- Closes a toy's gearbox and steadies three upright steel pins. 100,000 a year.
- Datum: output shaft's axis; depths below the case's rim.
- Case, 1.3 mm wall, corners rounded by 4: (-34, -12), (34, -12), (34, 28.5), (21, 40), (-21, 40), (-34, 24). Pilots for 2.6 mm screws at (-25.5, 16) and (16, -3).
- Output shaft: turning, 1.9 mm, top at depth 8.0.
- Fixed 2.0 mm pins, tops at depth 5.6: at (-9.96, 5.75), with a loose gear whose top is at 14.6; at (-9.96, 17.25), gear top at 8.6. Neither gear may climb.
- Motor: lies along x from 3.5 to 28.5 at y 17.25, top at depth 0.5; must not lift. Its wires, plug fitted, leave upward from tags at x 28.5 to 30.5.
- About 20 N sideways on a gear's pin with the motor stalled, shared with the case. Greased.

Pins held only at their feet would lean under load and spread the gears. The lid reaches down to each with a 4.6 mm post, bored 0.1 mm wider than its pin and flared at the mouth so that all three find their way in.

The posts also set the gears' end play. Two of them stop 0.3 mm above the loose gears, at depths 14.3 and 8.3. The third starts at depth 12 and holds 4 mm of the turning shaft.

The plate is 1.3 mm thick and follows the case's outline. A rim 1.5 mm deep fits inside the case with 0.15 mm of play and locates the lid. Two ribs reach down 0.5 mm and rest on the motor. Two 2.9 mm holes pass the screws.

One corner is cut away beyond x 28.5, open to the edge, so the motor's lead comes out with its plug already on.

ABS, injection moulded: posts, rim and ribs all form along one pull.

The part in build123d (millimetres):

```python
"""Gearbox lid, drawn where it sits in the toy: the output shaft's axis stands at x 0, y -12, and the case's rim lies at z 50.6."""

import math
from build123d import *

THIN_WALL = 1.3
DRAFT = 0.75
PLAY = 0.15
CLEAR_D = 2.9
SHAFT_D = 2.0
TIP_D = 1.9
AXLE_PLAY = 0.2
GEAR_PLAY = 0.1
TURRET_Y = -12
MODULE = 0.5
PINION_TEETH = 10
WHEEL_TEETH = 36
HUB_D = 4.6
CENTRES = MODULE * (PINION_TEETH + WHEEL_TEETH) / 2
IDLE_AT = (-CENTRES * math.cos(math.radians(30)), TURRET_Y + CENTRES * math.sin(math.radians(30)))
CROWN_AT = (IDLE_AT[0], IDLE_AT[1] + CENTRES)
CASE_Z, CASE_TOP = 28.0, 50.6
CASE = ((-34, -24, 4), (34, -24, 4), (34, 16.5, 4), (21, 28, 4), (-21, 28, 4), (-34, 12, 4))
CASE_SCREWS = [(-25.5, 4), (16, -15)]
LEAD_NOTCH = (28.5, -5)
GEAR_Z = CASE_Z + THIN_WALL + 0.1
GEAR_W = 2.6
MOTOR_Z = 42.6
MOTOR_X = CROWN_AT[0] + 13.5
MOTOR_SIZE = (20, 15, 25)
UPRIGHT_TOP, GEAR_PIN_L, GEAR_PIN_Z = 42.6, 20, 25


def facing(y):
    """The plane at y on which x and z are drawn."""
    return Plane.XZ.offset(-y)


def post(x, z, d, y0, y1, draft=0.6):
    """A round post or hole of diameter d at y0 that widens toward y1."""
    plane, length = Plane((x, y0, z), z_dir=(0, y1 - y0, 0)), abs(y1 - y0)
    return Solid.make_cone(d / 2, d / 2 + length * math.tan(math.radians(draft)), length, plane) if draft else Solid.make_cylinder(d / 2, length, plane)


def pillar(x, y, d, z0, z1, draft=0.6):
    """An upright post or hole of diameter d at z0 that widens toward z1."""
    return post(x, -y, d, z0, z1, draft).rotate(Axis.X, 90)


def upright(x, y, w, d, z0, z1, r=0, draft=DRAFT):
    """An upright rib or pocket of w by d at z0 that widens toward z1."""
    return block(x, -y, w, d, z0, z1, r, draft).rotate(Axis.X, 90)


def block(x, z, w, h, y0, y1, r=0, draft=DRAFT):
    """A rib or pocket of w by h at y0 that widens toward y1."""
    grow = abs(y1 - y0) * math.tan(math.radians(draft))
    wires = [Wire.make_rect(w + 2 * g, h + 2 * g) for g in (0, grow)]
    wires = [wire.fillet_2d(r + g, wire.vertices()) if r else wire for wire, g in zip(wires, (0, grow))]
    return Solid.make_loft([facing(y) * Pos(x, z) * wire for y, wire in zip((y0, y1), wires)], True)


def plaque(corners, grow=0):
    """A polygon with a radius at each corner."""
    with BuildSketch() as sketch:
        Polygon(*[corner[:2] for corner in corners], align=None)
        for x, y, *radius in corners:
            if radius:
                fillet(sketch.vertices().sort_by_distance((x, y, 0))[0], radius[0])
        if grow:
            offset(amount=grow)
    return sketch.sketch


SECOND_WHEEL_Z = GEAR_Z + GEAR_W + 1.4

top, shaft_end, pin_end = CASE_TOP + THIN_WALL, UPRIGHT_TOP + 1, GEAR_PIN_Z + GEAR_PIN_L + 0.2
with BuildPart() as lid:
    extrude(Pos(0, 0, CASE_TOP) * plaque(CASE), THIN_WALL, (0, 0, 1))
    extrude(Pos(0, 0, CASE_TOP) * (plaque(CASE, -THIN_WALL - PLAY) - plaque(CASE, -THIN_WALL - PLAY - 1.1)), 1.5, (0, 0, -1))
    for at, d, foot, end in (((0, TURRET_Y), TIP_D, shaft_end - 5, shaft_end), (IDLE_AT, SHAFT_D, SECOND_WHEEL_Z + GEAR_W + 0.3, pin_end), (CROWN_AT, SHAFT_D, MOTOR_Z - 0.3, pin_end)):
        add(pillar(*at, HUB_D, foot, CASE_TOP + 0.5))
        add([pillar(*at, d + GEAR_PLAY, end, foot), pillar(*at, d + AXLE_PLAY, foot + 0.5, foot - 0.1, 35)], mode=Mode.SUBTRACT)
    add([upright(MOTOR_X + along, CROWN_AT[1], 1.2, 11, MOTOR_Z + MOTOR_SIZE[1] / 2, CASE_TOP + 0.5) for along in (8, 19)])
    add([pillar(*at, CLEAR_D, CASE_TOP - 3, top + 1, 0) for at in CASE_SCREWS], mode=Mode.SUBTRACT)
    add(upright(LEAD_NOTCH[0] + 10, LEAD_NOTCH[1] + 20, 20, 40, CASE_TOP - 3, top + 1, 1.5, 0), mode=Mode.SUBTRACT)  # open to the edge, for the motor's lead with its plug on

result = lid.part
```
